A brushless weapon motor turns with its outer can, and the belt has to be driven straight from that can. Design the pulley; one a year.

Measured along the axis from the belt's middle, in mm: the can is 27.6 across and runs from -7.5 to its end face at 16.5. The motor's fixed mount begins at -12, a bearing support at 21.5. The end face has six 5 mm air vents at radius 9.3, every 60°, and three M2.5 threads at radius 5.5, midway between vents. A 4 mm shaft passes through its centre.

The belt is HTD 3M, 6 wide, and 36 teeth are needed for the ratio. The motor turns at 23,200 rpm and gives 0.3 N m at its peak. It loses some 20 W and is cooled only by air drawn through the can and out by the vents, so these must not be shut.

Thirty-six teeth of 3 mm pitch give an outside diameter of 33.6 mm, just enough to slip over the can: 1.6 mm of wall remains under the tooth gaps. Teeth, sleeve and keys in one thin piece suit printing in PA12.

The toothed part is 10 mm wide between 38 mm flanges, so the 6 mm belt can wander a little. A 31 mm sleeve carries on to the can's end, where a 2.4 mm wall takes three M2.5 screws. The screws should not carry torque. Three pegs, 4.7 mm across, enter alternate vents: 0.3 N m at 9.3 mm radius is 32 N, or about 1 MPa of shear over the three.

The pegs have 3 mm bores and the other three vents stay open at 5 mm, so all six still pass air. Six windows in the sleeve, 8 × 9 mm, bare the can. The end wall stops at 18.9 mm, which leaves room for low screw heads before the bearing support.

The model, in CadQuery:

```python
"""Motor pulley. Sleeves the can of the weapon motor; three hollow pegs key into the can's vents. Air leaves by all six vents, and windows bare the can."""

from math import cos, pi, radians, sin
import cadquery as cq

LEAD_IN = 0.4
CAN_D, CAN_END, MOTOR_SHAFT_D = 27.6, 16.5, 4       # 2830 outrunner
CAN_SCREW_R, CAN_VENT_R, CAN_VENT_D, CAN_VENT_COUNT, PULLEY_WALL = 5.5, 9.3, 5, 6, 2.4
PEG_D, PEG_BORE, PEG_L, SLEEVE_WINDOW, SLEEVE_WINDOW_Z = CAN_VENT_D - 0.3, 3, 1.5, (8, 9), 11.5
PULLEY_TEETH, PULLEY_W, PULLEY_FLANGE_D, PULLEY_FLANGE_T, PULLEY_SLEEVE_D = 36, 10, 38, 1.2, 31
PULLEY_BORE = CAN_D + 0.3
BELT_PITCH = 3
PITCH_LINE = 0.38
BELT_TOOTH_R = 0.85
BELT_TOOTH_H = 1.2


def polar(r, angle):
    return r * cos(radians(angle)), r * sin(radians(angle))


def pulley_d(teeth):
    return teeth * BELT_PITCH / pi - 2 * PITCH_LINE


CAN_SCREWS = [polar(CAN_SCREW_R, 30 + 120 * k) for k in range(3)]
CAN_VENTS = [polar(CAN_VENT_R, 360 / CAN_VENT_COUNT * k) for k in range(CAN_VENT_COUNT)]


def rod(d, z0, z1, at=((0, 0),)):
    return cq.Workplane("XY", origin=(0, 0, z0)).pushPoints(at).circle(d / 2).extrude(z1 - z0)


def pulley_teeth(teeth, z0, z1):
    """A ring of HTD 3M teeth."""
    r = pulley_d(teeth) / 2
    grooves = (
        cq.Workplane("XY", origin=(0, 0, z0))
        .polarArray(r, 0, 360, teeth)
        .slot2D(2 * (BELT_TOOTH_H + 0.1), 2 * BELT_TOOTH_R + 0.1)
        .extrude(z1 - z0)
    )
    return rod(2 * r, z0, z1).cut(grooves)


w, rim, end = PULLEY_W / 2, PULLEY_W / 2 + PULLEY_FLANGE_T, CAN_END + PULLEY_WALL

windows = (
    cq.Workplane("XY", origin=(0, 0, SLEEVE_WINDOW_Z))
    .polarArray(PULLEY_SLEEVE_D / 2, 0, 360, CAN_VENT_COUNT)
    .box(5, SLEEVE_WINDOW[1], SLEEVE_WINDOW[0])
)

result = (
    pulley_teeth(PULLEY_TEETH, -w, w)
    .union(rod(PULLEY_FLANGE_D, -rim, -w))
    .union(rod(PULLEY_FLANGE_D, w, rim))
    .union(rod(PULLEY_SLEEVE_D, w, end))
    .faces(">Z").edges().chamfer(0.8)
    .cut(rod(PULLEY_BORE, -rim, CAN_END))
    .faces("<Z").edges(cq.selectors.RadiusNthSelector(0)).chamfer(LEAD_IN)
    .cut(windows)
    .union(rod(PEG_D, CAN_END - PEG_L, CAN_END, CAN_VENTS[::2]))
    .cut(rod(PEG_BORE, CAN_END - PEG_L, end, CAN_VENTS[::2]))
    .cut(rod(CAN_VENT_D, CAN_END, end, CAN_VENTS[1::2]))
    .cut(rod(MOTOR_SHAFT_D + 1, CAN_END, end))
    .cut(rod(2.7, CAN_END, end, CAN_SCREWS))
)
```
